Below a robot's double knee, the shank narrows from two wide-set cheeks to two closer rails. A pair of webs, 22 mm apart fore and aft, joins them; this is one of the pair. With heights from the ankle axis and widths from the leg's middle, the cheeks' inner faces are at 53.5 mm, with 2.9 mm holes at 133 and 164 and a slot at 148.5. The rails' inner faces are at 26.5 mm, with holes at 98 and 121 and a slot at 109.5. All are 3 mm thick, and the slots are 8.4 x 4.4 mm. Each cheek delivers up to 8.4 N m about the knee axis, which lies at 220. The knee servos swing through the space above 170. The leg is swung fast, so mass counts. Twelve a year.

The web is a T, with a head 107 mm wide between the cheeks and a stem 53 mm wide between the rails. It ends at height 167, below the swinging servos.

Each cheek's torque arrives as 8.4 / 0.022 = 382 N, up on one web and down on the other. It must cross 27 mm sideways to the rail. That stretch works in shear, so I don't cut it through. A hollow 3 mm deep on each side leaves a 1 mm skin, 25 mm high. Even alone it would carry the force at 15 MPa, and the two hollows save about 10 g.

The middle sees little shear and gets X-braced windows. The plate is 4 mm 6061-T6, laser cut, with tabs for the slots. M2.5 threads in the edges are drilled in a jig, and the hollows are milled last from one face.

The model, in FreeCAD:

```python
"""Shank web. A T: its stem stands between the shank's rails, its head between the knee cheeks. The hollows in its top face look into the shank."""

import math
import FreeCAD as App
import Part
from FreeCAD import Vector

RAIL = 3
WEB = 4
M25 = 2.5
TAP_DEPTH = 9  # threaded holes in the side edges
TAB = 8
TAB_PLAY = 0.4
LEAD_IN = 0.5
RIB, BAR, WINDOW_R = 3.5, 6, 1.5  # truss members; bars carry the edge screws
HORN_GAP = 0.5
HORN_T = 3
LARGE_DEPTH = 46  # leg servo
LARGE_FACE = LARGE_DEPTH / 2 + HORN_GAP + HORN_T  # faces of horn and idler
HOLLOW_DEPTH, HOLLOW_R = 3, 3.5  # blind hollows in the top face
SHANK_RAIL_SCREWS, KNEE_CHEEK_SCREWS = (98, 121), (133, 164)
SHANK_STEP = 128
KNEE_GAP = 8  # between the two knee servos; the ankle's lead bends in it
KNEE_X = (LARGE_DEPTH + KNEE_GAP) / 2
KNEE_HORN = KNEE_X + LARGE_FACE


def panel(x0, x1, y0, y1, r=0, z=0, height=WEB):
    return shape([(x0, y0, r), (x1, y0, r), (x1, y1, r), (x0, y1, r)], z, height)


def shape(corners, z=0, height=WEB):
    """A plate whose outline is a polygon through (x, y) or (x, y, radius)."""
    points = [Vector(c[0], c[1], z) for c in corners]
    ends, arcs = [], []
    for i, c in enumerate(corners):
        p = points[i]
        r = c[2] if len(c) == 3 else 0
        if not r:
            ends.append((p, p))
            arcs.append(None)
            continue
        u = (points[i - 1] - p).normalize()
        v = (points[(i + 1) % len(points)] - p).normalize()
        half = u.getAngle(v) / 2
        setback = r / math.tan(half)
        start, end = p + u * setback, p + v * setback
        middle = p + (u + v).normalize() * (r / math.sin(half) - r)
        ends.append((start, end))
        arcs.append(Part.Arc(start, middle, end).toShape())
    edges = []
    for i, arc in enumerate(arcs):
        if arc:
            edges.append(arc)
        edges.append(Part.LineSegment(ends[i][1], ends[(i + 1) % len(ends)][0]).toShape())
    return Part.Face(Part.Wire(edges)).extrude(Vector(0, 0, height))


def both(half):
    """The corners of a right half, then those of its mirror image."""
    return [*half, *[(-c[0], *c[1:]) for c in reversed(half)]]


def mean(values):
    return sum(values) / len(values)


def bay(x0, x1, y0, y1):
    """The four windows of a truss opening braced by X."""
    width, height = x1 - x0, y1 - y0
    run = math.hypot(width, height)
    dx, dy = RIB / 2 * run / height, RIB / 2 * run / width  # half a rib, measured along x and y
    cx, cy = (x0 + x1) / 2, (y0 + y1) / 2
    windows = [
        [(x0 + dx, y0), (x1 - dx, y0), (cx, cy - dy)],
        [(x1, y0 + dy), (x1, y1 - dy), (cx + dx, cy)],
        [(x1 - dx, y1), (x0 + dx, y1), (cx, cy + dy)],
        [(x0, y1 - dy), (x0, y0 + dy), (cx - dx, cy)],
    ]
    return [shape([(x, y, WINDOW_R) for x, y in window]) for window in windows]


def tabs(x, y, reach, length=TAB):
    """A chamfered tab on each side edge, a little short of the rail's outer face."""
    tip = x + reach - TAB_PLAY
    corners = [
        (x - 1, y - length / 2),
        (tip - LEAD_IN, y - length / 2),
        (tip, y - length / 2 + LEAD_IN),
        (tip, y + length / 2 - LEAD_IN),
        (tip - LEAD_IN, y + length / 2),
        (x - 1, y + length / 2),
    ]
    return [shape([(way * cx, cy) for cx, cy in corners]) for way in (1, -1)]


def side_taps(x, ys, t=WEB, thread=M25):
    return [
        Part.makeCylinder(thread / 2, TAP_DEPTH, Vector(way * x, y, t / 2), Vector(-way, 0, 0))
        for way in (1, -1)
        for y in ys
    ]


WEB_HOLLOWS = [(*sorted((way * 24, way * (KNEE_HORN - 3))), KNEE_CHEEK_SCREWS[0] + BAR / 2, KNEE_CHEEK_SCREWS[1] - BAR / 2) for way in (1, -1)]

(low, high), (under, top) = SHANK_RAIL_SCREWS, KNEE_CHEEK_SCREWS
web = shape(both([(LARGE_FACE, low - BAR / 2), (LARGE_FACE, SHANK_STEP, 1), (KNEE_HORN, SHANK_STEP), (KNEE_HORN, top + BAR / 2)]))
web = web.multiFuse(
    tabs(LARGE_FACE, mean(SHANK_RAIL_SCREWS), RAIL)
    + tabs(KNEE_HORN, mean(KNEE_CHEEK_SCREWS), RAIL)
).removeSplitter()

cuts = bay(-21, 21, low + BAR / 2, high - BAR / 2)
cuts += bay(-21, 21, under, top - BAR / 2)
for hollow in WEB_HOLLOWS:
    cuts.append(panel(*hollow, HOLLOW_R, WEB - HOLLOW_DEPTH, HOLLOW_DEPTH))
cuts += side_taps(LARGE_FACE, SHANK_RAIL_SCREWS)
cuts += side_taps(KNEE_HORN, KNEE_CHEEK_SCREWS)

result = web.cut(cuts)
Part.show(result)
```
